This is the outer skin of a vacuum cabinet's double side wall. Users look through it. Left and right are the same piece, so we need 6,000 a year.

Datum: the middle of its seat, y along the cabinet, z up. The rebate is 297.4 mm long and 370.4 mm high. Upright ribs, which will follow your underside, reach the seat at y ±10, ±59.5, ±99.5 and ±149, and beyond z ±158 at ±10, ±99.5, ±124.25 and ±149. There the spaces between ±10 and ±99.5 must stay open as hand grooves. Lengthwise ribs, 2.4 mm thick, reach the seat at z ±157.5.

Two port bosses, 20 mm across, pass through at y ±79.5, z -134. They end 7.5 mm above the seat, and nuts turn on them, so stay below that height within 13 mm of their axes.

The chamber wall's middle lies 25.7 mm under the seat. At mid-height the pair carries a bending moment of 1,070 N mm per mm.

Distance from the chamber wall is what makes this skin work. A flat 3.5 mm panel would sit 27.5 mm from that wall's middle and carry 1,070 / 27.5 / 3.5 = 11 MPa. Raising the middle by 6 mm brings this down to 9 MPa with hardly any more material.

The raised field starts from a 274 x 300 mm base and climbs at only 7°, so it is still just below the nuts at the port bosses. The bosses pass through 21 mm holes.

Top and bottom edges are notched between the ribs, except between the middle two. The tabs that remain reach over the ribs and are welded there, and the widest notches, 79.5 mm, open the hand grooves.

Clear PC matches the chamber for welding and for the view. The panel has an even wall and no undercut, so a plain two-plate mould makes it.

The plate is 296.8 x 369.8 mm, which leaves 0.3 mm of play in the rebate at each outer edge. Mouldings of this size vary by a few tenths of a millimetre, so if the plate were exactly as long and as high as the rebate, some panels would jam above their seat.

The part in CadQuery (millimetres):

```python
"""Side panel. A dished skin over the side's ribs, notched at the side beams' cells.

Origin in the middle of the seat, as in the brief, but here x runs along the cabinet, y up and z outward.
BEAM_Y, HOOP_Y, POST_Y and BAY_Y count from the cabinet's front; the seat's middle is at MID_Y.
"""

import cadquery as cq

DRAFT = 1
HEIGHT = 378
PANEL_T = 3.5
SIDE_LEDGE = 1.4
EDGE_PLAY = 0.3  # between the plate and its rebate, at each outer edge
DECK = 3.8
BEAM_T = 3.4
CELL_RIB = 2.4
FRONT_BEAM_Y = 25
MID_BEAM = 20
BAY_L = 139
SIDE_BEAM_Z = 157.5
MID_Y = FRONT_BEAM_Y + BAY_L + MID_BEAM / 2
BAY_Y = [MID_Y + side * (BAY_L + MID_BEAM) / 2 for side in (-1, 1)]
BEAM_Y = [y + side * BAY_L / 2 for y in BAY_Y for side in (-1, 1)]
HOOP_PITCH = 40
HOOP_Y = [y + side * HOOP_PITCH / 2 for y in BAY_Y for side in (-1, 1)]
POST_Y = [(BEAM_Y[0] + HOOP_Y[0]) / 2, HOOP_Y[0], HOOP_Y[-1], (BEAM_Y[-1] + HOOP_Y[-1]) / 2]  # ribs of the side beams; the two long cells between them are hand grooves
TAB_W, TAB_R = 10, 5  # the side panel's tabs reach over these ribs
BULGE, BULGE_BASE, BULGE_R, BULGE_SLOPE = 6, (274, 300), 60, 7
PORT_Z = -134
PORT_D = 20.4


def side_plate():
    """The panel's plate; origin in the middle of its underside."""
    return (
        cq.Workplane(cq.Plane(origin=(0, 0, PANEL_T), xDir=(1, 0, 0), normal=(0, 0, -1)))
        .rect(BEAM_Y[-1] - BEAM_Y[0] - BEAM_T + 2 * SIDE_LEDGE - 2 * EDGE_PLAY, HEIGHT - 2 * DECK - 2 * EDGE_PLAY)
        .extrude(PANEL_T, taper=DRAFT)
    )


def side_dish(height):
    base = cq.Sketch().rect(*BULGE_BASE).vertices().fillet(BULGE_R)
    return (
        cq.Workplane("XY", origin=(0, 0, height))
        .placeSketch(base)
        .extrude(BULGE, taper=90 - BULGE_SLOPE)
    )


panel = side_plate().union(side_dish(PANEL_T)).cut(side_dish(0))

ribs = sorted(BEAM_Y + POST_Y)
for y0, y1 in zip(ribs, ribs[1:]):
    if y0 != BEAM_Y[1]:
        x = (y0 + y1) / 2 - MID_Y
        notches = (
            cq.Sketch()
            .push([(x, -HEIGHT / 2), (x, HEIGHT / 2)])
            .rect(y1 - y0 - TAB_W, HEIGHT - 2 * SIDE_BEAM_Z - CELL_RIB)
            .reset()
            .vertices()
            .fillet(TAB_R)
        )
        panel = panel.cut(cq.Workplane("XY").placeSketch(notches).extrude(PANEL_T, taper=DRAFT))

ports = (
    cq.Workplane("XY")
    .pushPoints([(y - MID_Y, PORT_Z) for y in BAY_Y])
    .circle(PORT_D / 2 + 0.3)
    .extrude(PANEL_T + BULGE, taper=DRAFT)
)

result = panel.cut(ports)
```
